- Holds the upright of a suction-cup arm on a robot's tool frame; 400 a year.
- Upright: 19.94 mm round aluminium bar, square to the frame. Slackened, it must slide right through and turn all round. One M5 × 25 cap screw, worked by a hexagon key, must lock it.
- Frame member: 30 mm wide, with one pair of M5 threads 17 mm apart, 8 mm from its open end. The upright passes beyond that end.
- The base must slide 40 mm on the frame screws, whose washers are 10 mm across.
- Loads from the upright: 3.6 N m of tilt and 1.8 N m of twist.
- Count on 3 kN of screw preload and friction of 0.15.

A split clamp locks slide and turn with one screw. The 20 mm bore sits in a head 10 mm thick, with a 2 mm slit and the M5 screw 13.5 mm from the bore's centre. It holds at least 2 × 0.15 × 3000 × 0.010 = 9 N m of twist.

The tail is 28 mm wide and ends 73 mm from the bore. Two slots of 52 × 5.5 mm let the frame screws travel 46 mm. Beyond the head the tail drops to 6 mm to save mass. Between the slots and edges 17 mm of width remains, so tilt makes 3600 / (17 × 6² / 6) = 35 MPa.

The head is cranked 30° from the tail, so the key comes in leaning away from whatever is bolted there. Milling from 6061-T6 suits the stepped shape; the bore and slit need cutting in any case.

The part in build123d (millimetres):

```python
"""Right base. Flat side at z = 0; the thick head stands above the tail."""

import math
from build123d import *

CLEAR = {3: 3.4, 4: 4.3, 5: 5.5, 6: 6.6}  # clearance drills
LEAD = 0.5  # chamfer on the rims of the bore and the slots
POINT = 140  # drill point
SHAFT_D = 20
BASE_W, BASE_T, BASE_HEAD, BASE_BEVEL, BASE_SLIT = 28, 10, 18.5, 3, 2
TAIL_L, TAIL_T, TAIL_STEP, TAIL_CRANK, TAIL_BLEND = 73, 6, 15, 30, 10
TAIL_SLOT_W, TAIL_SLOT_L, TAIL_SLOT_X, TAIL_SLOT_PITCH = 5.5, 52, 44.5, 17  # for M5 frame screws
BASE_PINCH, BASE_PINCH_X = 5, 13.5
DOWN = (Align.CENTER, Align.CENTER, Align.MAX)
THROUGH = 200


def face_at(point, normal):
    return Plane(origin=point, z_dir=normal)


def drill(face, d, depth, point=POINT):
    """A hole with its full diameter to depth, ending in the drill's point."""
    with Locations(face):
        Cylinder(d / 2, depth, align=DOWN, mode=Mode.SUBTRACT)
    if point < 180:
        with Locations(face.offset(-depth)):
            Cone(0, d / 2, d / 2 / math.tan(math.radians(point / 2)), align=DOWN, mode=Mode.SUBTRACT)


TAIL_PLANE = Plane.XY.rotated((0, 0, 180 + TAIL_CRANK))  # its x runs along the tail

crank = BASE_W / 2 * math.tan(math.radians(TAIL_CRANK / 2))
with BuildPart() as base:
    with BuildSketch() as plan:
        with BuildLine():
            tail = [TAIL_PLANE.from_local_coords((TAIL_L, side * BASE_W / 2)) for side in (-1, 1)]
            Polyline((crank, -BASE_W / 2), (BASE_HEAD, -BASE_W / 2), (BASE_HEAD, BASE_W / 2), (-crank, BASE_W / 2), *tail, close=True)
        make_face()
        fillet(plan.vertices().sort_by_distance((crank, -BASE_W / 2))[0], TAIL_BLEND)
    extrude(amount=BASE_T)
    chamfer(base.faces().sort_by(Axis.X)[-1].edges().filter_by(Axis.Y), BASE_BEVEL)
    with Locations(TAIL_PLANE), Locations((TAIL_STEP, 0, TAIL_T)):
        Box(TAIL_L, 2 * BASE_W, BASE_T, align=(Align.MIN, Align.CENTER, Align.MIN), mode=Mode.SUBTRACT)
    with BuildSketch(TAIL_PLANE):
        with Locations((TAIL_SLOT_X, 0)), GridLocations(0, TAIL_SLOT_PITCH, 1, 2):
            SlotOverall(TAIL_SLOT_L, TAIL_SLOT_W)
    extrude(amount=BASE_T, mode=Mode.SUBTRACT)
    Hole(SHAFT_D / 2)
    chamfer([e for face in base.faces().filter_by(Plane.XY) for hole in face.inner_wires() for e in hole.edges()], LEAD)
    pinch = face_at((BASE_PINCH_X, BASE_W / 2, BASE_T / 2), (0, 1, 0))
    drill(pinch, BASE_PINCH, BASE_W, 180)
    drill(pinch, CLEAR[BASE_PINCH], BASE_W / 2, 180)
    Box(2 * BASE_HEAD, BASE_SLIT, THROUGH, align=(Align.MIN, Align.CENTER, Align.CENTER), mode=Mode.SUBTRACT)

result = base.part
```
